200 a year are needed of the undriven side of a robot's upper arm. It joins shoulder and elbow opposite the motors and lets two cables out to the elbow.

Datum: the shoulder's axis; distances run along the arm.

- Bearings at both axes: 8 x 16 x 5 mm, with an 18 mm flange on the inner side. The elbow lies at 285 mm, 2 mm higher.
- The arm's hollow body takes flush 3 mm screws with 6 mm heads at 108 mm (5.5 up), 165 (8.5 down) and 222 (5.5 up).
- Two cables, 3 and 2.5 mm thick, one with a plug of 5 x 2.8 mm, come out between body and elbow and run to the elbow's axis under a cover. The cover's M3 screws stand at 244 and 268 mm, 13 mm below the elbow's axis.
- Folded, the arm has 18 mm below the shoulder's axis and 19 above.
- Load: 3.7 N m of bending at the shoulder; 100 N on a bearing.

It is a flat plate with accurate holes, so I laser it from 3 mm aluminium, then ream the two bearing seats to 15.99 mm for a press fit.

At 28 mm high it keeps inside the folded arm's room. Even if it carried all the bending alone, the stress would be 3.7 N m / 392 mm³, or 9 MPa. The shoulder end is rounded at 15 mm radius. The elbow end stops 13 mm past the axis with rounded corners. The thinnest places are the 2.5 mm of metal below the cover's screw holes and the 3 mm above the elbow's bearing.

A slot of 16 x 8 mm, 41 mm before the elbow, lets the cables and the plug through at a slant. It ends 7.5 mm above the cover's screw hole below it.

The three body screws are countersunk, so the outer face stays flat; the cover's two holes are tapped M3. The cut edges are broken, since people handle the arm.

The part in build123d (millimetres):

```python
"""Arm idler plate. The shoulder's axis stands at X = 140, Y = 1090; the elbow lies toward -X, up is +Y, and the outer face lies on Z = 0."""

from build123d import *

TURRET_Y = 140
SHOULDER = (TURRET_Y, 1090)
ELBOW = (-145, 1092)
CHEEK_T = 3
ARM_Z = (1075, 1102)
ARM_END_R = 15
ARM_SCREW_Y = (-82, -25, 32)
ARM_NOSE = (13, 27)
ELBOW_SLOT = (16, 8)
ELBOW_SLOT_Y = -104
ELBOW_SCREWS = ((-128, 1079), (-104, 1079))
CLEAR = {2: 2.2, 2.5: 2.8, 3: 3.4, 4: 4.5, 5: 5.5, 6: 6.6, 8: 9}  # clearance holes
SUNK = {2: 4.48, 3: 6, 4: 8.96, 5: 11.2}  # countersunk heads
TIGHT = 0.01
FLIP = Rot(0, 180, 0)


def discs(places, d):
    with BuildSketch() as holes:
        with Locations(*places):
            Circle(d / 2)
    return holes.sketch


def countersink(at, m):
    """The seat of a 90 degree head, below the place's face."""
    return at * Solid.make_cone(SUNK[m] / 2, CLEAR[m] / 2, (SUNK[m] - CLEAR[m]) / 2, Plane((0, 0, 0), z_dir=(0, 0, -1)))


BEARING_SEAT = 16 - TIGHT
ARM_MID = sum(ARM_Z) / 2
ARM_SCREWS = [(y, ARM_MID + s * 7) for y, s in zip(ARM_SCREW_Y, (1, -1, 1))]


def flush_screws(left, shell, horn):
    """The seats of the screws in a side plate's outer face."""
    return [countersink(Pos(*p) * (FLIP if left else Pos(0, 0, CHEEK_T)), m) for places, m in ((shell, 3), (horn, 2)) for p in places]


left = True
horn = []
holes = [([SHOULDER, ELBOW], BEARING_SEAT), (ELBOW_SCREWS, 3)]

low, top, (short, long) = ARM_Z[0], ARM_Z[1] + 1, ARM_NOSE
with BuildPart() as plate:
    with BuildSketch() as outline:
        Polygon((ELBOW[0] - (short if left else long), low), (SHOULDER[0], low), (SHOULDER[0], top), (ELBOW[0] - short, top), align=None)
        fillet(outline.vertices().filter_by(lambda v: v.X < ELBOW[0]), 9 if left else 3)
        add(discs([SHOULDER], 2 * ARM_END_R))
        add(discs(ARM_SCREWS, CLEAR[3]), mode=Mode.SUBTRACT)
        for places, d in holes:
            add(discs(places, d), mode=Mode.SUBTRACT)
        if left:
            with Locations((ELBOW_SLOT_Y, ELBOW[1])):
                SlotOverall(*ELBOW_SLOT, mode=Mode.SUBTRACT)
    extrude(amount=CHEEK_T)
    add(flush_screws(left, ARM_SCREWS, horn), mode=Mode.SUBTRACT)

result = plate.part
```
